A ball-lifting roller is a plastic tube, 98 mm outside and 94 mm inside, round a 12.7 mm hexagonal shaft. One of these parts at each end must centre the tube and pass the shaft's torque to it: 14 N m at the motor's limit, at 900 rpm. The tube has two opposite 3.8 mm screw holes, 9 mm from each end. A pulley or a 19 mm spacer bears on the part's outer face, 3 mm beyond the tube's end. Mass should stay low, as the roller hangs on a folding arm. It works indoors, and a year's robot takes two.

The plug is a spigot with a flange. The flange, 98 mm across and 3 mm thick, fills the space to the pulley and stops the tube endwise. The spigot is 93.5 mm across, 0.5 mm less than the bore, so a printed piece goes in without fitting work, and it reaches 19 mm into the tube.

The full 22 mm length grips the shaft through a 13 mm hexagon. If one plug took all 14 N m, the pressure at the corners would be roughly 24 MPa, about half of what PETG bears; normally two share it.

Two tapping screws go through the tube into 2.8 mm pilot holes, 12 mm up from the outer face. Each carries about 14 / (2 × 0.049) = 143 N at worst.

Six round openings between hub and rim save mass and miss the screws. The plug is printed standing on its flange, so it needs no supports.

The part in OpenSCAD (millimetres):

```openscad
// Lift plug.

$fn = 192;

TAPPING_PILOT = 2.8;
HEX = 12.7;  // 1/2 inch hex shaft, across flats
LIFT_D = 101;
SLEEVE_T = 1.5;
PLUG_FLANGE = 3;
PLUG_L = 22;
PLUG_SCREW = 9;
TUBE_WALL = 2;  // the tube's wall; this roller is the 101 mm one
CHAMFER = 1;
eps = 0.01;

size = LIFT_D;
tube = size - 2 * SLEEVE_T;
plug_d = tube - 2 * TUBE_WALL - round(size / 20) / 10;

module hexagon(flats) {
    circle(d = flats / cos(30), $fn = 6);
}

// Holes along y, each centred on its point
module cross_holes(diameter, points, depth = 80) {
    for (point = points)
        translate(point)
            rotate([90, 0, 0])
                cylinder(d = diameter, h = depth, center = true);
}

module body() {
    rotate_extrude()
        polygon([
            [0, 0],
            [tube / 2, 0],
            [tube / 2, PLUG_FLANGE],
            [plug_d / 2, PLUG_FLANGE],
            [plug_d / 2, PLUG_L - CHAMFER],
            [plug_d / 2 - CHAMFER, PLUG_L],
            [0, PLUG_L]
        ]);
}

difference() {
    body();

    translate([0, 0, -eps])
        linear_extrude(PLUG_L + 2 * eps) {
            hexagon(HEX + 0.3);
            if (size > 80)
                for (i = [0 : 5])
                    rotate(i * 60)
                        translate([0.28 * size, 0])
                            circle(0.11 * size);
        }

    cross_holes(TAPPING_PILOT,
                [for (sign = [-1, 1]) [0, sign * tube / 2, PLUG_FLANGE + PLUG_SCREW]],
                29);
}
```
